Two M5 screws, 13 mm apart on a level line, pull an earth clip's foot toward the wall of an aluminium casing. Between the two is a gap that we need filled with metal, so that the screws clamp solid and the casing is bonded to earth.

With the origin on the casing's outer face, midway between the screws, the foot's face lies 8.5 mm out. The foot is 26 wide and 14 high, and tinned; so is the casing. Each screw may clamp with up to 5 kN. There is free room of several millimetres above and below.

The joint must stay good for the life of an indoor installation, at up to 95 °C, and carry fault current for three cycles. One goes in each bus duct section: 2,000 a year.

The gap sets the thickness at 8.5, and the foot sets the outline at 26 x 14, so the whole foot is backed. What is left to choose is the metal and how to make it.

I take aluminium 6101-T6, a conductor alloy, tinned like both its neighbours, so no bare dissimilar faces meet. Flat bar isn't stocked 8.5 thick, so the block is sawn from 10 mm bar, milled to size and drilled in a jig; a plain rectangle needs no tool of its own.

Two holes of 5.5, 13 apart, clear the M5 screws. They leave 26 × 14 - 2 × 24 = 316 mm² of face. Both screws at 5 kN press on it with 32 MPa, which the alloy bears without creeping flat.

CAD program (OpenSCAD, mm):

```openscad
// Earth block. It fills the gap between the clip's foot and the casing.

$fn = 96;

SHEET = 1.5;
WEB_X = 56;  // from the duct's middle to the inner face of its side wall
EARTH_T = 3;
EARTH_X = WEB_X - SHEET - EARTH_T;
CASING_X = 40;  // from the duct's middle to the inner face of the casing's wall
CASING_OUT = CASING_X + SHEET;
CLIP_T = 1.5;
CLIP_Y = [73, 99];
BOND_HOLE = 5.5;
BOND_PITCH = 13;
BLOCK_L = CLIP_Y[1] - CLIP_Y[0];
BLOCK_H = 14;
BLOCK_T = EARTH_X - CLIP_T - CASING_OUT;

module block() {
    linear_extrude(BLOCK_T)
        difference() {
            square([BLOCK_L, BLOCK_H], center = true);
            for (x = [-BOND_PITCH / 2, BOND_PITCH / 2])
                translate([x, 0])
                    circle(d = BOND_HOLE);
        }
}

block();
```
